- Holds one end of a robot's rear bumper tube to the hull's flat side.
- Datum: the tube's axis, with x running horizontally toward the hull.
- Tube: aluminium, 31.75 mm outside, square to the arm.
- A foam sleeve of 46 mm radius surrounds the tube. It has a 25 mm slit facing the hull.
- The hull takes M6 screws at x = 89 and 123 mm, both 7 mm below the axis.
- A tyre turns beside the arm, 18 mm out from the hull's side at its widest. Arm and screw heads must stay clear of it.
- Load: the robot can push backward with 800 N, and an obstacle near one end puts nearly all of it on one arm.
- Outdoors, with stones and damp.
- Two a year, one each side.

The tyre decides the thickness. A 7.9 mm plate with a 6 mm screw head takes 14 of the 18 mm available.

I laser cut the arm from 5052, which welds well, and drill the screw holes afterwards. The tube end is cut to the tube's own curve, so the arm butts against it for a TIG weld. The neck is 24 mm high to enter the foam's 25 mm slit, and keeps that height to x = 52 mm, past the foam. It then widens to 36 mm around the two 6.6 mm holes.

An 800 N push puts 800 / (24 × 7.9) = 4 MPa on the neck. The 7 mm step down to the screws adds about 7 MPa of bending. Both are low even for metal softened by welding. A push at the middle of the tube also bows it and bends the arms sideways; that is to be tested.

The arm is flat, so the same piece serves both sides. It is anodised after welding.

The model, in OpenSCAD:

```openscad
// Rear bumper arm.

$fn = 96;

STOUT = 7.94;
CLEAR_6 = 6.6;
ARM_Z = 208;
ARM_YS = [252, 286];
REAR_BUMPER = [375, 215];
FOAM_R = 46;
TUBE_D = 31.75;
ARM_NECK = 24;
ARM_ROOT = 36;
ROOT_R = 6;
eps = 0.01;

function arc(centre, r, from, to, steps = 24) =
    [for (i = [0 : steps])
        let (a = from + (to - from) * i / steps)
        centre + r * [cos(a), sin(a)]];

function arm_bolts(reach, height) = [for (y = ARM_YS) [reach - y, ARM_Z - height]];

module drill(points, d, depth) {
    for (p = points)
        translate([p[0], p[1], -eps])
            cylinder(d = d, h = depth + 2 * eps);
}

// From the tube's axis, along x toward the hull.
module bumper_arm(reach, height) {
    rise = ARM_Z - height;
    root = reach - ARM_YS[0] + 12;
    neck = FOAM_R + 6;
    low = rise - ARM_ROOT / 2;
    high = rise + ARM_ROOT / 2;

    difference() {
        linear_extrude(STOUT)
            difference() {
                polygon(concat(
                    [[0, -ARM_NECK / 2], [neck, -ARM_NECK / 2], [root - 56, low]],
                    arc([root - ROOT_R, low + ROOT_R], ROOT_R, -90, 0),
                    arc([root - ROOT_R, high - ROOT_R], ROOT_R, 0, 90),
                    [[root - 56, high], [neck, ARM_NECK / 2], [0, ARM_NECK / 2]]
                ));
                circle(d = TUBE_D);
            }
        drill(arm_bolts(reach, height), CLEAR_6, STOUT);
    }
}

bumper_arm(REAR_BUMPER[0], REAR_BUMPER[1]);
```
